This is the lower side member of a pallet vehicle's welded frame; 240 are needed a year, and it takes about 5 kN of lengthwise pull when the vehicle is laden. Measured from the vehicle's middle and the floor, its outer face lies 673 mm out and ends at 1,008 mm forward and 948 mm back, where 45° corner plates close in towards the vehicle's ends; four 6 mm bulkheads meet it at 225 to 231 and 969 to 975 mm either way from the middle, and on one side two 4 mm brackets stand on it. A bumper rail is held to the outer face by M4 screws 44 mm up, at 0, ±450 and ±900 mm, and side covers by M6 screws 88 mm up, at ±46, ±488 and ±930 mm, while the battery slides out just above 100 mm and nothing may hang below 25 mm.

The sill has to be a straight chord, a screw face and a weld face at once, so I take S235 box tube, 70 x 30 x 3 mm. Standing from 30 to 100 mm above the floor, it keeps its ground clearance and lets the battery pass.

Its section is 541 mm², or 514 mm² at a cover screw, so 5 kN gives about 10 MPa. Stiffness, flat faces and thread depth matter more than strength.

Both ends are sawn at 45° along the line of the corner plates, so each plate lies flat on the tube's end. The outer face is then 1,956 mm long.

All holes go through the outer wall only. The bumper's five M4 threads are cut straight into the 3 mm wall, which gives about four turns. An M6 thread would get only three, so the six cover screws get 9 mm holes for rivet nuts. Holes and threads are made after the frame is welded, so weld shrinkage does not shift them.

The model, in CadQuery:

```python
"""Side sill. The origin lies in the middle of the tube's section, level with the vehicle's middle lengthwise, 658 mm out from it and 65 mm above the floor.
x points out of the vehicle, y to its back and z up. The other side takes the same piece, turned half round about z."""

import cadquery as cq

LENGTH = 2200
SKIN = 2
FRAME_Y = LENGTH / 2 - SKIN
SILL_W, SILL_H, SILL_WALL, SILL_R, SILL_TOP = 30, 70, 3, 6, 100
SILL_Z = SILL_TOP - SILL_H / 2
CORNER = 90
SCAN_CORNER = 150
SIDE_SILL_ENDS = (CORNER - FRAME_Y - SILL_W / 2, FRAME_Y - SCAN_CORNER + SILL_W / 2)
COVER_Y = 488
COVER_SCREW_Y, COVER_SCREW_Z = (-442, 0, 442), (88, 350)
BUMPER_Z = 44
SIDE_RAIL_SCREWS = (-900, -450, 0, 450, 900)
RIVET_NUTS = {5: (7, 11), 6: (9, 14), 8: (11, 16)}  # flush type: hole, length

front, rear = SIDE_SILL_ENDS

# plan outline with the mitred ends, wider than the tube
mitres = (
    cq.Workplane("XY")
    .polyline([
        (-SILL_W, front - SILL_W),
        (SILL_W, front + SILL_W),
        (SILL_W, rear - SILL_W),
        (-SILL_W, rear + SILL_W),
    ])
    .close()
    .extrude(SILL_H, both=True)
)

result = (
    cq.Workplane("XY", origin=(0, (front + rear) / 2, 0))
    .box(SILL_W, rear - front + 2 * SILL_W, SILL_H)
    .edges("|Y")
    .fillet(SILL_R)
    .faces("<Y or >Y")
    .shell(-SILL_WALL)
    .intersect(mitres)
    # holes in the outer wall only
    .copyWorkplane(cq.Workplane("YZ", origin=(SILL_W / 2, 0, 0)))
    .pushPoints([(y, BUMPER_Z - SILL_Z) for y in SIDE_RAIL_SCREWS])
    .hole(4, SILL_W / 2)
    .pushPoints([(middle + y, COVER_SCREW_Z[0] - SILL_Z) for middle in (-COVER_Y, COVER_Y) for y in COVER_SCREW_Y])
    .hole(RIVET_NUTS[6][0], SILL_W / 2)
)
```
